A transformer's terminal board hangs in front of its upper clamp on two of these brackets, 213 mm either side of the middle. Measure forward from the clamp's front face and upward from its top edge.

The clamp is a steel plate 4.76 mm thick and 86 mm high, and the bracket joins it permanently. The board is 28 mm high, centred 10 mm up. Its ends offer a flat seat 30 mm wide, 70.2 mm forward. One M6 screw passes through the middle of each seat, with a 14 mm washer and a nut behind the bracket.

A fitter may push 150 N on a cable pad, downward or forward. The outer pads are 150 mm from the middle, so the nearer bracket takes 150 × 363 / 426 = 128 N. The pad's centre is 79 mm forward and 49 mm up.

Two go on each unit, 1,200 a year.

The board needs a stiff arm from the clamp and an upright face to screw to. An L of 4.76 mm S235 gives both. It is laser-cut, bent and tumbled, then welded to the clamp and zinc-plated with it.

The level arm meets the clamp 4.6 mm below its top edge, which leaves room for a weld bead above. It is 26 mm wide, to lie within the 30 mm seat. A downward push is the worst case: 128 × 79 = 10,100 N mm on 26 × 4.76² / 6 = 98 mm³, or 103 MPa, under half of S235's yield. A forward push bends the arm to about 73 MPa.

The upright ends level with the board's top. Its 6.6 mm hole is 14 mm below that, on the board's centre line, and the 14 mm washer just clears the bend. The hole's edge is only 5 mm from the bend, so it is drilled after bending to keep it round.

The part in build123d (millimetres):

```python
"""Board bracket.

The origin is on the clamp's front face, 7 mm below its top edge, at the middle of the arm's width and thickness.
Forward is -Y and up is +Z. BOARD_Z and BRACKET_Z are heights above the floor; CLAMP_IN, CLAMP_OUT, BOARD_FRONT
and BRACKET_Y are distances forward from the transformer's middle.
"""

from build123d import *

PLATE, PLATE_BEND = 4.76, 6                 # thickness, the stock size next to 5, and inside radius
M6_HOLE = 6.6
STACK = 186
PAD_T = 4
CLAMP_IN = STACK / 2 + PAD_T
CLAMP_OUT = CLAMP_IN + PLATE
BOARD_H = 28
BOARD_FRONT = 180
BOARD_Z = 599
BOARD_END_T = 8
BRACKET_Y = BOARD_FRONT - BOARD_END_T
BRACKET_W = 26
BRACKET_Z = 582
HALF = PLATE / 2
BRACKET_PATH = [(0, 0), (CLAMP_OUT - BRACKET_Y + HALF, 0), (CLAMP_OUT - BRACKET_Y + HALF, BOARD_Z + BOARD_H / 2 - BRACKET_Z)]
BRACKET_HOLES = [(1, 0, BOARD_H / 2, M6_HOLE)]


def opening(d, travel=0):
    with BuildSketch() as hole:
        SlotCenterToCenter(travel, d) if travel else Circle(d / 2)
    return hole.sketch


path = BRACKET_PATH
width = BRACKET_W
thickness = PLATE
radius = PLATE_BEND
holes = BRACKET_HOLES

with BuildPart() as strip:
    with BuildSketch(Plane.YZ):
        with BuildLine():
            FilletPolyline(*path, radius=radius + thickness / 2)
        trace(line_width=thickness)
    extrude(amount=width / 2, both=True)
    for leg, x, distance, *size in holes:
        ends = [Vector(x, *point) for point in path[leg:leg + 2]]
        near, far = reversed(ends) if leg else ends
        along = (far - near).normalized()
        with BuildSketch(Plane(near + along * distance, x_dir=along, z_dir=along.cross(Vector(1, 0, 0)))):
            add(opening(*size))
        extrude(amount=thickness, both=True, mode=Mode.SUBTRACT)

result = strip.part
```
